This is the lower rib of a small aircraft's fin, just under the rudder. It keeps the two skins apart and ties them to the fin's spar.

Heights are from the fuselage's axis, stations from the nose. The rib must lie between 57, where the fin's root plug ends, and 62, where the rudder's cut-out begins. There the fin runs from station 1133 to 1301 and is 19.5 mm thick at most, over skins of 1.2 mm. The skins' last 24 mm before the trailing edge are too thin inside to fill.

The spar is an upright carbon tube, 8 mm outside, at station 1189. A servo lead of three 1.1 mm cores rises through the rib at about station 1225.

The whole fin sees about 10 N of side force in cruise. One per aircraft, 100 a year.

With about 10 N on the whole fin, this rib needs shape more than strength. Laser-cut plywood, 3 mm thick, gives an accurate outline, bonds well to the skins and fits the 5 mm of height available.

The outline follows the inside of the skins with a glue line of about 0.2 mm. At the nose it stands back a further 0.6 mm, to leave room for the bead of glue in the skins' seam. It stops 24 mm before the trailing edge. The rib is then about 142 mm long and nearly 17 high.

The spar passes through an 8.3 mm hole, with about 4 mm of wood above and below for the glue joint. The lead gets a slot of 20 x 6 mm centred at station 1229. It lies lengthwise, because the rib is only some 12 mm high there and must keep about 3 mm on each side. It keeps 3.1 mm at the slot's middle but, as the rib tapers, only 2.5 near its rear end, which is too little. The slot must be 5 mm high instead of 6: that leaves 2.9 mm there, and the lead's three cores still pass easily.

CAD program (CadQuery, mm):

```python
"""Fin rib A, laid flat: x is the station, y runs across the fin from its middle plane, and z = 0 is the rib's mid-thickness, 60.4 above the fuselage's axis."""

import math
import cadquery as cq


class Panel:
    """A straight tapered surface. Each pair holds at the root and at the tip."""

    def __init__(self, root, tip, lead, trail, up, down, cut=0):
        self.root = root
        self.tip = tip
        self.lead = lead  # station of the leading edge
        self.trail = trail  # station of the trailing edge
        self.up = up  # height of the crest above the chord
        self.down = down  # depth below it
        self.cut = cut  # where the control surface's cut-out begins

    def at(self, pair, x):
        return pair[0] + (pair[1] - pair[0]) * (x - self.root) / (self.tip - self.root)


UPPER, LOWER = 1, -1
GAP = 0.15  # glue line behind a skin; play a side in a sintered or laser-cut hole
PLY, RIB_PLY = 4, 3
SKIN = 1.2
CREST, EDGE, WEDGE, WEDGE_ANGLE = 0.3, 0.6, 41, 5.5  # aerofoil: crest at this share of the chord; half thickness, length and half angle of its straight tail
FIN = Panel(48, 260, (1130, 1182), (1303, 1274), (10, 6), (10, 6), 62)  # spans up from the thrust line
RIB_GAP, NOSE_BEAD = 0.19, 0.6  # glue line round a rib, and more of it at the nose
FIN_RIBS = (FIN.cut - 1.6, 170)
TAIL_ROD_AT, TAIL_ROD = 1200, (6, 600)
FIN_SPAR = (8, 6, 290)
FIN_LEAD_AT = 1225
TAIL_FRAME = TAIL_ROD_AT - TAIL_ROD[0] / 2 - PLY
FIN_SPAR_AT = TAIL_FRAME - FIN_SPAR[0] / 2
SLOPE = math.tan(math.radians(WEDGE_ANGLE))


def steps(a, b, count):
    return [a + (b - a) * k / count for k in range(count + 1)]


def wedge(ahead):
    """Half thickness of an aerofoil's straight tail."""
    return EDGE + SLOPE * ahead


def nose(t, top, inset):
    """Height on a four-digit NACA nose; t is the root of the share of the way to the crest. An inset nose is sharper, which keeps a wall even."""
    naca = lambda u: 0.2969 * math.sqrt(u) - 0.126 * u - 0.3516 * u ** 2 + 0.2843 * u ** 3 - 0.1015 * u ** 4
    return top * naca(CREST * t * t) / naca(CREST) - 1.3 * inset * t * (1 - t) ** 2


def foil_sizes(p, x, side, inset):
    """Stations of the leading edge, the crest and the start of the straight tail; then the heights of the last two."""
    lead, trail = p.at(p.lead, x) + NOSE_BEAD, p.at(p.trail, x)
    return lead + inset, lead + CREST * (trail - lead), trail - WEDGE, p.at(p.up if side > 0 else p.down, x) - inset, wedge(WEDGE) - inset


def surface(p, x, side, inset, back):
    """Points from the leading edge aft: of the nose's spline, of the Bezier curve behind it, and the end, back before the trailing edge."""
    lead, crest, tail, top, low = foil_sizes(p, x, side, inset)
    third = (tail - crest) / 3
    return ([(lead + (crest - lead) * t * t, side * nose(t, top, inset)) for t in steps(0, 1, 8)],
            [(crest, side * top), (crest + third, side * top), (tail - third, side * (low + SLOPE * third)), (tail, side * low)],
            (tail + WEDGE - back, side * (wedge(back) - inset)))


BEHIND = SKIN + RIB_GAP


def rib_outline(p, x, inset=BEHIND, back=24):
    """Flat, with x the station and y the distance from the chord."""
    (upper_nose, upper_curve, upper_end), (lower_nose, lower_curve, lower_end) = (
        surface(p, x + RIB_PLY / 2, side, inset, back) for side in (UPPER, LOWER))
    return (
        cq.Workplane("XY")
        .spline(upper_nose, parameters=list(range(len(upper_nose))))
        .bezier(upper_curve)
        .lineTo(*upper_end)
        .lineTo(*lower_end)
        .lineTo(*lower_curve[-1])
        .bezier(lower_curve[::-1])
        .spline(lower_nose[::-1], parameters=list(range(len(lower_nose))))
        .close()
    )


k = 0
p = FIN
x = FIN_RIBS[k]
spar_at = FIN_SPAR_AT
spar_d = FIN_SPAR[0]
lead_at = FIN_LEAD_AT

result = (
    rib_outline(p, x)
    .moveTo(spar_at, 0)
    .circle(spar_d / 2 + GAP)
    .moveTo(lead_at + 4, 0)
    .slot2D(20, 6)  # for the servo's lead
    .extrude(RIB_PLY / 2, both=True)
)
```
